The board that makes an audiometer's tones also holds its sockets. Datum: the socket panel's inner face, x along it, y into the case.

Four jacks, 18 wide and 30 deep, are held to the panel by nuts at x −10, 14, 38 and 62. Each has 1.2 × 0.4 tags at y 22 (0 and ±6.35 from its axis) and 1.8 mm pegs at y 3 (±7). The power socket's 2.4 × 0.5 tabs are at (−29, 11.7), (−29, 5.7) and, turned 90°, (−24.3, 8.7).

Posts for 2.9 mm screws: (77.5, 6), (26, 36), (−26.5, 49), (−62, 85), (22.5, 85), (77.5, 85). An isolated PC card fills x −71 to −39, y 0.5 to 44.5; keep at least 4 mm from it. Screw wells limit x to ±86.

Converter, attenuators, amplifiers and relays need about 90 cm² besides the sockets. Plugs are pushed in daily. 1,500 a year.

Sockets, screws and the PC card shape this board. It is 1.6 mm FR-4, 151 × 90 mm, from x −68 to 83, and starts 0.5 mm inside the panel. A notch of 33.5 × 48.5 mm at one rear corner keeps 4.5 mm from the card on both sides. About 120 cm² remains, of which the sockets cover some 22.

All corners have 2 mm radii, including the notch's inner one, so one cutter follows the whole outline.

Screw holes are 3.4 mm for 2.9 mm screws, since the jacks' nuts on the panel set the board's place and the screws must follow. The one at (26, 36) lies just behind the jacks and helps to take the plugs' push.

Tag holes are 1.5 mm and peg holes 1.9 mm. The power socket's flat tabs get slots of 3 × 1 mm, which need less solder than round holes of that length.

The part in FreeCAD (millimetres):

```python
"""Audio board."""

import FreeCAD as App
import Part
from FreeCAD import Vector

SCREW_HOLE = 3.4
BOARD_T = 1.6
REAR_T = 2
AUDIO, AUDIO_AT, AUDIO_NOTCH = (151, 90), (7.5, 45.5), (-34.5, 49)  # the USB board lies in the notch
AUDIO_SCREWS = [(-26.5, 49), (77.5, 6), (26, 36), (-62, 85), (22.5, 85), (77.5, 85)]
JACKS = [(-10 + 24 * k, 0) for k in range(4)]  # response, bone, left, right; for 6.35 mm plugs
JACK_TAGS, JACK_PEGS = [(-6.35, 22), (0, 22), (6.35, 22)], [(-7, 3), (7, 3)]
DC_FRONT = 13.7
DC_AT = (-29, DC_FRONT - REAR_T)  # flush with the panel, so that any plug seats
DC_TABS = [(0, 0, 0), (0, -6, 0), (4.7, -3, 90)]  # x, y, angle


def slot(length, width):
    r = width / 2
    c = length / 2 - r
    edges = [
        Part.LineSegment(Vector(-c, -r, 0), Vector(c, -r, 0)).toShape(),
        Part.Arc(Vector(c, -r, 0), Vector(c + r, 0, 0), Vector(c, r, 0)).toShape(),
        Part.LineSegment(Vector(c, r, 0), Vector(-c, r, 0)).toShape(),
        Part.Arc(Vector(-c, r, 0), Vector(-c - r, 0, 0), Vector(-c, -r, 0)).toShape(),
    ]
    return Part.Face(Part.Wire(edges)).extrude(Vector(0, 0, BOARD_T))


notch = Part.makeBox(*AUDIO, BOARD_T, Vector(AUDIO_NOTCH[0] - AUDIO[0], AUDIO_NOTCH[1] - AUDIO[1], 0))
board = Part.makeBox(
    *AUDIO, BOARD_T, Vector(AUDIO_AT[0] - AUDIO[0] / 2, AUDIO_AT[1] - AUDIO[1] / 2, 0)
).cut(notch)
board = board.makeFillet(2, [e for e in board.Edges if e.BoundBox.ZLength > BOARD_T / 2])

for origins, places, d in (([(0, 0)], AUDIO_SCREWS, SCREW_HOLE), (JACKS, JACK_TAGS, 1.5), (JACKS, JACK_PEGS, 1.9)):
    points = [Vector(ox + x, oy + y, 0) for ox, oy in origins for x, y in places]
    board = board.cut([Part.makeCylinder(d / 2, BOARD_T, p) for p in points])

for x, y, angle in DC_TABS:
    tab = slot(3, 1)
    tab.Placement = App.Placement(
        Vector(DC_AT[0] + x, DC_AT[1] + y, 0), App.Rotation(Vector(0, 0, 1), angle)
    )
    board = board.cut(tab)

result = board
Part.show(result)
```
